- Sits under each of two nuts that clamp an M6 spindle to a slotted arm, one above and one below.
- The arm is two upright plates, each 3 mm thick, with a 6.3 mm gap. Their outer faces are 12.3 mm apart, and the washer bears on their edges.
- Nut: thin M6, 10 mm across flats, tightened to about 3 N m, so roughly 2.5 kN.
- Loosened, the washer slides along the arm with the spindle. Stops on the upper edge stand about 47 mm apart, and at least 29 mm of travel is wanted.
- It must stay square to the arm as the nut turns, and keep the plates from spreading.
- Indoors, coolant mist.
- 40,000 a year.

A plain washer would bridge the slot but turn with the nut, and it would let the plates part. This one has two edges turned up along the arm's sides, which stop both.

It is pierced, notched and bent from 1.2 mm DC01 in a progressive die. That soft steel takes the tight 0.6 mm inside radius. It stays soft: the nut presses it onto the plate edges over about 11 mm², so at some 230 N/mm², which may mark it but won't crush it. Zinc plating after bending guards it, cut edges included, against the coolant mist.

The flat between the bends is 12.3 mm wide, the same as the arm, so both plate edges sit on flat metal. The flanges stand 13.5 mm apart inside and rise about 2.5 mm, long enough for a die to form.

Along the arm the washer is 17.5 mm long, which leaves nearly 30 mm of travel between the stops. The blank is almost round, so the flanges have curved tops and no sharp corners. The 6.6 mm hole passes the M6 thread freely.

The model, in build123d:

```python
"""Flanged washer. A nearly round blank with two edges turned up; z = 0 is the face that bears on the arm."""

from math import pi
from build123d import *

T = 3
ARM_PLAY = 0.15
ARM_IN = T + ARM_PLAY
ARM_OUT = ARM_IN + T
WASHER_T, WASHER_HOLE, WASHER_R = 1.2, 6.6, 0.6
WASHER_SPAN = 2 * (ARM_OUT + WASHER_R)
WASHER_L, WASHER_W = 17.5, 19.4  # its blank, wide enough for flanges that a die can bend
K = 0.38  # where the neutral layer lies in a bend

r, flat = WASHER_L / 2, WASHER_SPAN / 2 - WASHER_R
start = flat - (WASHER_W / 2 - r)  # of the bend, from the centre of the rim's arc
bend = pi / 2 * (WASHER_R + K * WASHER_T)
with BuildPart() as washer:
    for k in range(5):
        with BuildSketch(Plane(Pos(0, flat, WASHER_R) * Rot(X=90 + 90 * k / 4))), Locations((0, -WASHER_R - WASHER_T / 2)):
            Rectangle(2 * (r**2 - (start + bend * k / 4) ** 2) ** 0.5, WASHER_T)
    loft()
    with BuildSketch(Plane.XZ.offset(-WASHER_SPAN / 2)):
        with Locations((0, WASHER_R - start - bend)):
            Circle(r)
        with Locations((0, WASHER_R)):
            Rectangle(2 * r, r, align=(Align.CENTER, Align.MIN), mode=Mode.INTERSECT)
    extrude(amount=-WASHER_T)
    mirror(about=Plane.XZ)
    with BuildSketch():
        SlotOverall(WASHER_W, WASHER_L, rotation=90)
        Rectangle(WASHER_W, 2 * flat, mode=Mode.INTERSECT)
        Circle(WASHER_HOLE / 2, mode=Mode.SUBTRACT)
    extrude(amount=-WASHER_T)

result = washer.part
```
